A servo's output gear must be stopped at both ends of its travel if the electronics ask for too much. Design the pin that does it. It is fixed in a 1.6 mm hole through the gear, which is 2.8 mm thick there; the hole stands 4.9 mm from the gear's axis.

With the gear's upper face as z = 0, two ribs of glass-filled nylon reach down from the ceiling at z = 2.15 to z = 0.25. Each ends in a hollow seat of 1.3 mm radius that the pin should fill. The ribs stand only beyond 5.1 mm from the gear's axis, and end 0.5 mm short of the stopped pin's centre, so a seat meets just the outer half of the pin's leading side. Stall torque is 0.67 N m, and the pin may be hit at speed. It must not work loose or stick out below the gear. 20,000 a year, running in grease.

The force along the pin's path is 0.67 / 0.0049 = 137 N, about 1.03 mm above the gear. The rib's seat is about 1.17 mm wide across that path and 0.8 mm deep along it, all on the outer side, so it also pushes the pin inward with about 137 x 0.8 / 1.17 = 94 N. Together they make 166 N. Without help from the head's seat on the gear, that bends a 1.62 mm shank to about 410 MPa, so soft wire leaves little for impacts. I choose 42CrMo4, headed from wire and hardened.

The head is 2.6 mm across to fill the ribs' seats. It is 1.95 mm tall, which leaves 0.2 mm under the ceiling. The contact then presses the plastic with about 137 / (1.17 x 1.55) = 76 MPa; a bare shank would concentrate it further. Moist glass-filled nylon bears roughly 100 MPa, so it stands a stall, but has little left for a hit at speed. Drive a servo against both stops at full speed and look for dented seats before the ribs are settled.

The shank is knurled to 1.62 mm and driven into the 1.6 mm hole until the head seats. At 2.2 mm long it ends 0.6 mm inside the gear. A 0.3 mm chamfer starts it straight.

The part in build123d (millimetres):

```python
"""Stop pin. Its head stands on z = 0, and its knurled shank is driven into the output gear."""

from build123d import *

CEILING_Z = 22.4
EDGE_R = 0.15
LEAD_IN = 0.3
GEAR_GAP, THRUST_GAP, BUSH_FLANGE_T = 0.25, 0.05, 0.15
OUTPUT_FACE = 2.8
THIRD_FACE = 1.7
GEARS_TOP = CEILING_Z - BUSH_FLANGE_T - THRUST_GAP
THIRD_Z = GEARS_TOP - THIRD_FACE
OUTPUT_Z = THIRD_Z - GEAR_GAP - OUTPUT_FACE
STOP_SHANK_D = 1.62
STOP_SHANK_L = 2.2
STOP_HEAD_D = 2.6
STOP_PIN_Z = OUTPUT_Z + OUTPUT_FACE
STOP_HEAD_H = GEARS_TOP - STOP_PIN_Z
UP = (Align.CENTER, Align.CENTER, Align.MIN)
DOWN = (Align.CENTER, Align.CENTER, Align.MAX)


def top_edges(part):
    return part.faces().sort_by(Axis.Z)[-1].outer_wire().edges()


with BuildPart() as stop:
    Cylinder(STOP_SHANK_D / 2, STOP_SHANK_L, align=DOWN)
    chamfer(stop.edges().sort_by(Axis.Z)[0], LEAD_IN)
    Cylinder(STOP_HEAD_D / 2, STOP_HEAD_H, align=UP)
    chamfer(top_edges(stop), EDGE_R)

result = stop.part
```
